- Neighbours first, from the middle of this part's lower edge:
  - floor and seat end in plain tenons, 14 mm wide, 4 mm thick and 3.7 mm long, undersides 3.5 and 28.5 mm up;
  - side panels are 4 mm thick, inner faces 65 mm apart, with openings 12.3 mm high and 4.3 mm wide centred 11 mm up;
  - the kit's rubber rings for tabs of 12 mm are O-rings of 7 × 2.5 mm, 2.4 mm thick once stretched;
  - an AA holder of 58 × 32 mm lies on the rear face, centred 23.5 mm up, with two M3 screws 30 mm apart.
- Purpose: the rear wall of a toy cart, behind a seated doll. It carries holder and cells, about 0.5 N.
- Two 1.2 mm leads, already fixed to the holder, must reach the front side without being cut or unplugged.
- The sides are fitted last, by hand, and must come off again.
- 2,000 a year, for classrooms.

Leads that are fixed to the holder can't be threaded through a hole easily, so they are laid in from the edge. A notch 3.5 mm deep and 4 mm high, level with the holder, takes them, and the side panel then closes it. There is one in each edge, so the panel can't be fitted the wrong way round.

The rest is a flat wall of laser-cut 4 mm plywood. Two slots of 14.3 × 4.3 mm take the tenons, which can't hold the wall on. The side tabs do that: each is 12 mm wide and notched for a rubber ring outside the side panel.

Holes of 3.4 mm, 30 mm apart, take the holder's screws. At 23.5 mm up, a 9 mm washer just fits below the seat. The wall is 59 mm high, which gives the doll 26.5 mm of support above the seat, and its top corners are rounded to 18 mm.

The part in OpenSCAD (millimetres):

```openscad
// Backrest.

$fn = 96;

SIDES = [1, -1];  // left, right
T = 4;
PLAY = 0.3;  // a slot over its tab, in length and in width
TAB_L = 8.6;  // from the shoulder to the tip
TAB_LEAD = 1;  // lead-in at the tip
NOTCH = 1.5;  // depth of the ring's notches
GROOVE = 1.9;  // from the panel to the tab's head: it squeezes the ring by 12 to 29% on plywood of 3.8 to 4.2
UNDERCUT = 0.3;  // the notches start inside the panel, so that the ring bears on the panel; a plain tenon ends there
BODY_TAB = 12;
CART_TAB = 14;
CUT_HOLE = 3.4;
CART_W = 65;
FLOOR_Z = 3.5;  // undersides
SEAT_Z = 28.5;
BACK_H = 59;
WALL_R = 4;
BACK_R = 18;
BACK_TAB_Z = 11;
LEAD_NOTCH = 3.5;  // in the backrest's edges
HOLDER_Z = 23.5;  // behind the backrest, open to the rear; its nuts lie under the seat
HOLDER_PITCH = 30;
EPS = 0.01;

// A tab along +y from its shoulder, notched for a ring beyond the panel that it passes.
module tab(width) {
    edge = width / 2;
    neck = width / 2 - NOTCH;
    half = [
        [edge, -EPS],
        [edge, T - UNDERCUT],
        [neck, T - UNDERCUT],
        [neck, T + GROOVE],
        [edge, T + GROOVE],
        [edge, TAB_L - TAB_LEAD],
        [edge - TAB_LEAD, TAB_L]
    ];
    polygon(concat(half, [for (i = [len(half) - 1 : -1 : 0]) [-half[i][0], half[i][1]]]));
}

// A panel with slots for floor and seat, from the middle of its lower edge.
module wall(width, height, top_r) {
    half = width / 2;
    difference() {
        hull()
            for (s = SIDES) {
                translate([s * (half - WALL_R), WALL_R]) circle(WALL_R);
                translate([s * (half - top_r), height - top_r]) circle(top_r);
            }
        for (z = [FLOOR_Z, SEAT_Z])
            translate([0, z + T / 2])
                square([CART_TAB + PLAY, T + PLAY], center = true);
    }
}

// A slot along x with round ends, centred.
module slot(length, width) {
    hull()
        for (s = SIDES)
            translate([s * (length - width) / 2, 0]) circle(d = width);
}

module backrest() {
    linear_extrude(T)
        difference() {
            union() {
                wall(CART_W, BACK_H, BACK_R);
                for (s = SIDES)
                    translate([s * CART_W / 2, BACK_TAB_Z])
                        rotate(-90 * s)
                            tab(BODY_TAB);
            }
            for (s = SIDES) {
                translate([s * HOLDER_PITCH / 2, HOLDER_Z]) circle(d = CUT_HOLE);
                // the leads are laid in from the edge; it fits either way round
                translate([s * CART_W / 2, HOLDER_Z]) slot(2 * LEAD_NOTCH, T);
            }
        }
}

backrest();
```
